In a camera gimbal, this bar joins the roll motor to the rest of the arm. Datum: the roll axis on the rotor's face; y outward, z up.

The rotor takes four M2.5 screws at y ±7, z ±7 round a hollow shaft, through which two 2 mm leads arrive. They leave outward at z -7. A corner link continues the arm from y 46.3. Its tongue, 8 mm wide, lies over the bar from z 5 to 13 and reaches in to y 18.3, with screw holes at y 42.8 and 35.8. For heavy loads the link is refitted 7 or 14 mm further out. A flat cover closes the front, on M2 screws at y -22, z 0 and y 28, z 0.5. At 35° of roll a fixed plate stops the bar's lower edge, 13 mm below the axis.

The load is 41 N, 76 mm ahead of the rotor's face. 60 a year.

The load hangs far ahead of the bar, so the lap joint is what I check. 41 N acts 68 mm ahead of the bar's front face and tips the tongue about its front edge, 4 mm from the screws. That pulls 41 x 68 / 4 = 700 N, or 350 N on each M2.5 screw, well under its preload.

I mill the bar from 6061, 8 mm thick to match the tongue and 26 mm high, with its lower edge where the stop expects it. The top is cut away 8 mm deep over the last 28 mm. That leaves a base 18 mm high for the tongue, with two tapped M2.5 holes 5.5 mm deep. Only two are needed, because the link brings its own spare holes.

From the front a 4 mm pocket sinks the rotor's screw heads and runs on as a 6 mm channel for the leads. It leaves 3.5 mm of metal under these holes. A 12 mm eye gives the twisting leads room for a rubber sleeve.

CAD program (CadQuery, mm):

```python
"""Roll bar. Origin: the roll axis, on the rotor's face."""

import math
import cadquery as cq

M2, M25, M3, M4 = 2, 2.5, 3, 4
CLEAR = {M2: 2.4, M25: 2.9, M3: 3.4, M4: 4.5}
CORNER_R = 2.2
CLAMP_THREAD = 5.5
GIMBAL_HOLES, WIRE_EYE = 14, 12  # four M2.5 on a square, round the hollow shaft
BAR_T, BAR_HIGH, LAP_H, LAP_PLAY = 8, 26, 8, 0.1  # the three bars of the roll arm
ROLL_BAR_TIP = -30
ELBOW_Y = 48
MITRE = BAR_T / 2 * math.tan(math.radians(22.5))
LAP_L = 14
LAP_SCREWS = (3.5, 10.5)
ARM_STEP, ARM_STEPS = LAP_SCREWS[1] - LAP_SCREWS[0], 2  # the corner link's spare holes, which take M2.5 x 12
ROLL_LAP_L = LAP_L + ARM_STEPS * ARM_STEP
WAY_Z = -7
WAY_W = 6
WAY_DEPTH = 4
HUB_POCKET = 21
ROLL_POCKET_END = (15, 24)
ROLL_COVER_HOLES = [(-22, 0), (28, 0.5)]

LAP_Z = BAR_HIGH / 2 - LAP_H
ROLL_LAP = [(-BAR_T / 2, ELBOW_Y - MITRE - d) for d in LAP_SCREWS]  # from the roll rotor's face


def roll_way():
    """The roll bar's pocket, seen from the rotor: room for the rotor's screws, then the wire way to the bar's end."""
    low, high, hub = WAY_Z - WAY_W / 2, WAY_Z + WAY_W / 2, HUB_POCKET / 2
    return (
        cq.Workplane("YZ", origin=(-BAR_T, 0, 0))
        .polyline([(-hub, low), (ELBOW_Y + WAY_W, low), (ELBOW_Y + WAY_W, high), (ROLL_POCKET_END[1], high),
                   (ROLL_POCKET_END[0], CORNER_R), (ROLL_POCKET_END[0], hub), (-hub, hub)])
        .close()
        .extrude(WAY_DEPTH)
        .edges("|X and (<Y or >Z)")
        .fillet(CORNER_R)
    )


end, half = ELBOW_Y - MITRE - LAP_PLAY, BAR_HIGH / 2

lap = (
    cq.Workplane("YZ")
    .moveTo(end - ROLL_LAP_L, LAP_Z)
    .rect(ROLL_LAP_L, LAP_H, centered=False)
    .extrude(-BAR_T)
)

bar = (
    cq.Workplane("YZ")
    .moveTo((ROLL_BAR_TIP + end) / 2, 0)
    .rect(end - ROLL_BAR_TIP, BAR_HIGH)
    .extrude(-BAR_T)
    .edges("|X and <Y")
    .fillet(half - 1)
    .cut(lap)
    .cut(roll_way())
)

result = (
    bar.copyWorkplane(cq.Workplane("YZ"))
    .pushPoints([(0, 0)])
    .hole(WIRE_EYE)
    .copyWorkplane(cq.Workplane("YZ"))
    .rarray(GIMBAL_HOLES, GIMBAL_HOLES, 2, 2)
    .hole(CLEAR[M25])
    .copyWorkplane(cq.Workplane("YZ"))
    .pushPoints(ROLL_COVER_HOLES)
    .hole(M2)
    .copyWorkplane(cq.Workplane("XY", origin=(0, 0, LAP_Z)))
    .pushPoints(ROLL_LAP)
    .hole(M25, CLAMP_THREAD)
)
```
